- Floor of one end of a mobile robot; one shape serves both ends. 100 a year, dry hall.
- Datum: robot centre, on this floor's underside; x toward the end, z up.
- Drive bay's wall at x 130, welded on.
- Walls of 4 mm stand on top, welded on: along both sides at y ±286 to ±290, and across at x 290 to 294. They stiffen the floor where it has no flange; nuts keep clear of them.
- Castors below at x 300, y ±278: four M8 each, 51.5 (x) by 61.5; 500 N each.
- Swing-arm brackets below (rear end): M6 at x 184 and 216, 6 mm dowels at x 200, all at y ±193 and ±313. They bring up to 290 N fore and aft, 50 mm down, and 28 N·m about the x axis. The dowels set the wheel's toe.
- Battery tray, 148 x 257, hangs through at x 210; M6 at y ±146; 16.5 kg.
- Scanner's M6 studs: (308, 240), (366, 240), (286, 326).
- Skirts' inner faces: x 388, y ±348. M5 at z 51: y 0, ±230; x 181, 325.
- A gauge fills x 130 to 214 outside y 330, up to z 35.
- Lamp leads at x 355, z 21.

Everything at this end hangs on one floor, and it must weld to the drive bay. I take 4 mm 5052-H32, laser cut and bent, which puts all hole patterns in one cut.

Flanges 66 mm high on the end and both sides stiffen the plate and carry the skirts' nuts. Beside the gauge the floor narrows to y ±325, and an ear of the side flange reaches over the gauge to the screw at x 181.

The battery well is 150 x 267 mm. It leaves the tray 1 mm at front and back, so a knock goes into the well's edge.

For each bracket the outer dowel gets a 6.1 mm round hole. The inner one gets a slot 8 mm long across the robot and 6.1 mm wide: it fixes the toe and leaves the dowels' distance free. Screw holes take clinch nuts, since 4 mm of aluminium is a poor thread. The bracket holes are cut in both decks, so that one blank serves both ends.

CAD program (CadQuery, mm):

```python
"""Castor deck. Carries two castors, a battery, a scanner and the skirts, and at the rear both pivot brackets.
Here z counts from the ground, 100 mm below the brief's datum: the deck's underside is at z = 100"""

import cadquery as cq

CLINCH_HOLE = {3: 4.2, 4: 5.4, 5: 6.4, 6: 8.7, 8: 10.5}
THIN, MEDIUM, THICK = 2, 3, 4  # sheet for the covers and hatch, for brackets and rails, and for the chassis
BEND_R = {THIN: 2, MEDIUM: 4, THICK: 5}
CASTOR_H = 100  # total height, floor to plate top
CASTOR_HX = 61.5  # bolt holes apart, along the plate's length
CASTOR_HY = 51.5  # bolt holes apart, along its width
BASE_X = 390
BASE_Y = 350
SKIRT_SCREW_Z = 151
SKIRT_SCREWS = [(x, SKIRT_SCREW_Z) for x in (-325, -181, 181, 325)]
END_SKIRT_SCREWS = [(x, SKIRT_SCREW_Z) for x in (-230, 0, 230)]
LAMP_Z = 121
LAMP_LEAD_X = 355
LAMP_BUSH_D = 6.5
DECK_Z, DECK_FLANGE_TOP = CASTOR_H, 166  # underside of the castor decks, and top of their flanges
WING_X, EAR_X, EAR_Z, DECK_WAIST, END_FLANGE_Y = 222, 168, 139, 325, 285
TUNNEL_X = 130
WALL_Y = 286
CASTOR_X, CASTOR_Y = 300, 278
BATTERY = (138, 229, 210)
BATTERY_X = 210
BATTERY_PLAY = 2
STRAP_SCREW_Y = 146
CUSHION_T = BATTERY_X - BATTERY[0] / 2 - TUNNEL_X  # 15 mm of foam on each side of a battery, as squeezed
TRAY_Y = BATTERY[1] / 2 + CUSHION_T
TRAY_X = BATTERY[0] / 2 + BATTERY_PLAY + MEDIUM
WELL_X, WELL_Y = TRAY_X + 1, TRAY_Y + 8
LEVELLING_STUDS = [(308, 240), (366, 240), (286, 326)]
WHEEL_Y = 343
PIVOT_X = -200
ARM_W = 45
ARM_GAP = 4.5
ARM_AT = WHEEL_Y - WALL_Y + ARM_GAP
ARM_Y = WHEEL_Y - ARM_AT - ARM_W / 2
OUTER_LUG_Y = 38
INNER_LUG_Y = -50
BRACKET_EAR = 16
BRACKET_PITCH = 32
BRACKET_DOWELS = [(0, OUTER_LUG_Y + BRACKET_EAR), (0, INNER_LUG_Y - BRACKET_EAR)]
BRACKET_SCREWS = [(side * BRACKET_PITCH / 2, y) for _, y in BRACKET_DOWELS for side in (-1, 1)]
DOWEL_D = 6
DOWEL_HOLE, DOWEL_SLOT = DOWEL_D + 0.1, 8  # in the deck a hole places the outer dowel, and a slot takes the inner one and sets the wheel's toe
X, Y, Z = cq.Vector(1, 0, 0), cq.Vector(0, 1, 0), cq.Vector(0, 0, 1)
SIDES = (-1, 1)


def outer_r(t):
    return BEND_R[t] + t


def flange(corner, out, rise, length, leg, t):
    """A square bend with its leg. corner: middle of the sharp outside corner; the sheet runs along out, the leg along rise."""
    r = outer_r(t)
    return (
        cq.Workplane(cq.Plane(corner, out, out.cross(rise)))
        .moveTo(-r - t, 0)
        .lineTo(-r, 0)
        .tangentArcPoint((0, r), relative=False)
        .lineTo(0, leg)
        .lineTo(-t, leg)
        .lineTo(-t, r)
        .tangentArcPoint((-r, t), relative=False)
        .lineTo(-r - t, t)
        .close()
        .extrude(length / 2, both=True)
    )


def holes(plane, d, spots, depth=THICK):
    """Plugs to cut holes with, reaching depth to both sides of the plane."""
    return plane.pushPoints(spots).circle(d / 2).extrude(depth, both=True)


CASTOR_BOLTS = [(x * CASTOR_HY / 2, y * CASTOR_HX / 2) for x in SIDES for y in SIDES]  # the plate lies across the robot


def both_sides(points):
    return [(x, side * y) for side in SIDES for x, y in points]


def under_deck(points):
    """Points of the pivot brackets, as they lie on the rear castor deck."""
    return both_sides([(PIVOT_X + x, ARM_Y + y) for x, y in points])


# Its edges lie behind the skirts; they are brushed, and drawn square
end, side = BASE_X - THIN, BASE_Y - THIN
flat_x, flat_y, leg = end - outer_r(THICK), side - outer_r(THICK), DECK_FLANGE_TOP - DECK_Z
outer_dowel, inner_dowel = BRACKET_DOWELS
deck = (
    cq.Workplane("XY", origin=(0, 0, DECK_Z))
    .moveTo((TUNNEL_X + flat_x) / 2, 0)
    .rect(flat_x - TUNNEL_X, 2 * DECK_WAIST)
    .extrude(THICK)
    .moveTo((WING_X + flat_x) / 2, 0)
    .rect(flat_x - WING_X, 2 * flat_y)
    .extrude(THICK)
    .moveTo(BATTERY_X, 0)
    .rect(2 * WELL_X, 2 * WELL_Y)
    .cutBlind(THICK)
    .pushPoints([(CASTOR_X + x, way * CASTOR_Y + y) for way in SIDES for x, y in CASTOR_BOLTS])
    .circle(CLINCH_HOLE[8] / 2)
    .cutBlind(THICK)
    .pushPoints([(-x, y) for x, y in under_deck(BRACKET_SCREWS)])
    .circle(CLINCH_HOLE[6] / 2)
    .cutBlind(THICK)
    .pushPoints([(-x, y) for x, y in under_deck([outer_dowel])])
    .circle(DOWEL_HOLE / 2)
    .cutBlind(THICK)
    .pushPoints([(-x, y) for x, y in under_deck([inner_dowel])])
    .slot2D(DOWEL_SLOT, DOWEL_HOLE, 90)
    .cutBlind(THICK)
    .pushPoints(LEVELLING_STUDS)
    .circle(6 / 2)  # for M6 clinch studs
    .cutBlind(THICK)
    .pushPoints([(BATTERY_X, way * STRAP_SCREW_Y) for way in SIDES])
    .circle(CLINCH_HOLE[6] / 2)
    .cutBlind(THICK)
)

deck = deck.union(flange((end, 0, DECK_Z), X, Z, 2 * END_FLANGE_Y, leg, THICK))
deck = deck.cut(holes(cq.Workplane("YZ", origin=(end, 0, 0)), CLINCH_HOLE[5], END_SKIRT_SCREWS))
for way in SIDES:
    deck = deck.union(
        flange(((WING_X + flat_x) / 2, way * side, DECK_Z), Y * way, Z, flat_x - WING_X, leg, THICK)
    )
    ear = cq.Workplane("XY", origin=(EAR_X, way * (side - THICK / 2), EAR_Z)).box(
        WING_X - EAR_X, THICK, DECK_FLANGE_TOP - EAR_Z, centered=(False, True, False)
    )  # an ear that reaches over the gauge
    deck = deck.union(ear)
    face = cq.Workplane("XZ", origin=(0, way * side, 0))
    deck = deck.cut(holes(face, CLINCH_HOLE[5], [spot for spot in SKIRT_SCREWS if spot[0] > 0]))
    deck = deck.cut(holes(face, LAMP_BUSH_D + 2.5, [(LAMP_LEAD_X, LAMP_Z)]))

result = deck
```
